- Drive tyre of a 610 g floor robot for smooth hard floors, sometimes damp. Two per robot, 400,000 a year.
- Wheel: rim 14.4 across and 4.4 wide. Datum z = 0 is its inner face. A ridge runs round the rim at z 2.5, 0.6 high, 1.2 wide at the root and 0.6 at the top.
- The axle should stand about 9 above the floor; the housing leaves a radius of 10 free round it.
- A fixed cheek stands 0.3 inside the wheel's inner face, and the wheel can float toward it.
- Load 1.3 N per tyre. When the robot is stuck, the tyre spins on the spot and is dragged sideways with about 0.9 N.
- Fitted by hand, without glue.

Grip on a smooth floor and a life of scrubbing call for natural rubber, pressed in a simple two-part tool.

The bore is 13.8 for a 14.4 rim. That 4% stretch holds the tyre without glue, yet a thumb can roll it on. Stretch alone wouldn't resist being dragged sideways, so a groove in the bore takes the wheel's ridge.

I make it 18 across. Fitted, it grows to about 18.5, which puts the axle a little over 9 above the floor. The rubber is 2.1 thick, and 1.5 over the ridge.

The tread is 3.8 wide and ends flush with the wheel's outer face. This leaves 0.6 of bare rim on the inner side, so the rubber can't rub on the cheek when the wheel floats. Both edges of the tread are rounded by 0.7, so that they roll over the floor when the tyre turns on the spot instead of catching.

The part in CadQuery (millimetres):

```python
"""Tyre."""

import cadquery as cq

WHEEL_D = 18
WHEEL_RIM_D = 14.4
WHEEL_WIDTH = 4.4
TYRE_WIDTH, TYRE_STRETCH, RIDGE = 3.8, 0.3, 0.6

TYRE_Z = WHEEL_WIDTH - TYRE_WIDTH / 2


def ridge(r):
    """The ridge round a drive wheel's rim, or the groove in its tyre, from below to above."""
    return [(r, TYRE_Z - RIDGE), (r + RIDGE, TYRE_Z - RIDGE / 2), (r + RIDGE, TYRE_Z + RIDGE / 2), (r, TYRE_Z + RIDGE)]


def make_tyre():
    r, inner = WHEEL_RIM_D / 2 - TYRE_STRETCH, WHEEL_WIDTH - TYRE_WIDTH
    return (
        cq.Workplane("XZ")
        .polyline([(r, inner), (WHEEL_D / 2, inner), (WHEEL_D / 2, WHEEL_WIDTH), (r, WHEEL_WIDTH), *ridge(r)[::-1]])
        .close()
        .revolve(360, (0, 0), (0, 1))
        .edges("%CIRCLE")
        .edges(cq.selectors.RadiusNthSelector(-1))
        .fillet(0.7)
    )


result = make_tyre()
```
